Where a cart's handle bar leaves the control housing, screws and a lead lie open. This part hides them. Datum: middle of the bar's underside; x outward, z up.

- The bar is 38 mm wide and 8 mm thick. At x = 139 it bends up by 30 degrees, and its rounded end is centred 62 mm further on.
- Its level part lies on a plate, top at z = 0, that reaches out to x = 140 and at least 36 mm to each side of the bar's middle.
- On it stands a 32 mm tube. Its top is at x = 179.5, z = 194, and leans 3 degrees inward.
- A 37 mm rubber grip, fitted last, covers the tube's top 111 mm.
- The housing's side runs from x = 131 at z = 0 to x = 121.5 at z = 114. Two screw bosses, 8.4 mm across, stand beside it at x = 131.5, y = ±12, up to z = 23.
- A lead leaves the tube's inner side, 135 mm below its top.
- It carries no load but knocks. It must come off without tools once the grip is off.
- 600 a year, indoors.

A hollow shell that slides down the tube needs no screws: the grip's end, 111 mm below the tube's top, bears on its flat top and holds it. At 600 a year a simple mould pays, and ABS takes knocks.

The shell is widest at its foot and narrows upward, its rounded end from 23 to 21 mm radius. It clears the bar's end and the bosses, and leaves the mould without slides. Walls are 2.5 mm.

Toward the housing it is open, and its edge follows the housing's lean at 0.3 mm. A notch with 0.2 to 0.4 mm of play a side straddles the bar and keeps the shell from turning. Two ribs, 1.5 mm thick at their seat and by their draft 2.5 mm at the roof, where a sink mark may show, rest on the bar's sloping part and set the height. They stop 13 mm from the middle, which leaves a way for the lead. The tube's hole is about 32.6 mm wide.

CAD program (CadQuery, mm):

```python
"""Arm cover. It slides down the horn tube, sits on the yoke's arm by two ribs, and is held down by the grip."""

from math import acos, atan2, cos, degrees, hypot, radians, sin, tan
import cadquery as cq

YOKE_T = 8
YOKE_W = 38
YOKE_KNEE = 139
YOKE_RISE = 30
YOKE_ARM = 62
HORN_X, HORN_Z, HORN_LEAN = 179.5, 194, 3  # top of the horn tube
HORN_D = 32
GRIP_D = 37
GRIP_L = 111
COVER_WALL, COVER_GAP, COVER_LOW, COVER_HIGH, COVER_RIB_X, COVER_RIB_Y = 2.5, 0.3, 70, 86, 152, 13
CASE_FOOT_W = 262
CASE_TOP_W = 243
CASE_H = 114


def mirrored(half):
    """Corners of an outline that is symmetric about u = 0, from those of its right half."""
    return half + [(-u, v) for u, v in reversed(half)]


def polar(radius, angle):
    return radius * cos(radians(angle)), radius * sin(radians(angle))


def touch(point, centre, radius, side):
    """Where a line from the point touches a circle."""
    u, v = point[0] - centre[0], point[1] - centre[1]
    du, dv = polar(radius, degrees(atan2(v, u) + side * acos(radius / hypot(u, v))))
    return centre[0] + du, centre[1] + dv


ARM = cq.Plane(
    origin=(YOKE_KNEE, 0, 0),
    xDir=(cos(radians(YOKE_RISE)), 0, sin(radians(YOKE_RISE))),
    normal=(-sin(radians(YOKE_RISE)), 0, cos(radians(YOKE_RISE))),
)
HORN = cq.Location((HORN_X, 0, HORN_Z), (0, 1, 0), -HORN_LEAN)


def on_horn(x, z):
    """A point given in the horn's leaning frame."""
    return (HORN * cq.Location((x, 0, z))).toTuple()[0]


def case_side(inset):
    """The housing as the operator sees it, narrower by inset."""
    lean = (CASE_FOOT_W - CASE_TOP_W) / 2 / CASE_H
    half = [(CASE_FOOT_W / 2 - inset + 10 * lean, -10), (CASE_TOP_W / 2 - inset - 10 * lean, CASE_H + 10)]
    return cq.Workplane("XZ").polyline(mirrored(half)).close()


def cover_body(inset):
    """The arm from the housing to the horn, lofted from a wide foot to the grip."""
    sections = []
    for z, centre, radius, root in ((0, 193, 24, 28), (COVER_HIGH, 186, 21, 22)):
        corner, r = (CASE_TOP_W / 2 - 10, root - inset), radius - inset
        u, v = touch(corner, (centre, 0), r, -1)
        section = (
            cq.Workplane("XY", origin=(0, 0, z))
            .moveTo(u, v)
            .lineTo(corner[0], corner[1])
            .lineTo(corner[0], -corner[1])
            .lineTo(u, -v)
            .threePointArc((centre + r, 0), (u, v))
            .close()
        )
        sections.append(section.val())
    body = cq.Workplane(obj=cq.Solid.makeLoft(sections, True))

    knee, end = (on_horn(x, -GRIP_L - inset) for x in (-GRIP_D / 2 - 4, GRIP_D))  # the grip's end bears on the top
    above = (
        cq.Workplane("XZ", origin=(0, 40, 0))
        .polyline([(100, COVER_LOW - 7 - inset), (knee[0], knee[2]), (end[0], end[2]), (230, 120), (100, 120)])
        .close()
        .extrude(80)
        .edges(cq.selectors.NearestToPointSelector(knee))
        .fillet(12)
    )
    return body.cut(above)


hollow = cover_body(COVER_WALL)
spread = 2 * COVER_HIGH * tan(radians(0.5))
for y in (-COVER_RIB_Y - 10, COVER_RIB_Y + 10):  # ribs
    rib = (
        cq.Workplane("XY", origin=(COVER_RIB_X, y, 0))
        .rect(1.2, 20)
        .workplane(offset=COVER_HIGH)
        .rect(1.2 + spread, 20 + spread)
        .loft(ruled=True)
    )
    hollow = hollow.cut(rib)

p = cover_body(0).cut(hollow)
for floor in (ARM, cq.Plane(origin=(0, 0, COVER_GAP), xDir=(1, 0, 0), normal=(0, 0, 1))):
    p = p.intersect(cq.Workplane(floor).rect(600, 600).extrude(300))
p = p.cut(case_side(-COVER_GAP).extrude(CASE_H, both=True))

across = cq.Plane(origin=ARM.origin, xDir=(0, 1, 0), normal=ARM.xDir)
p = p.cut(
    cq.Workplane(across)
    .polyline(mirrored([(YOKE_W / 2 + 0.4, -1), (YOKE_W / 2 + 0.2, YOKE_T)]))
    .close()
    .extrude(YOKE_ARM / 2)
)

x, y, z = on_horn(0, -GRIP_L - COVER_WALL / 2)
bore = cq.Solid.makeCone(HORN_D / 2 + 0.4, HORN_D / 2 + 0.2, 8, cq.Vector(x, y, z - 4))
p = p.cut(cq.Workplane(obj=bore))

result = p
```
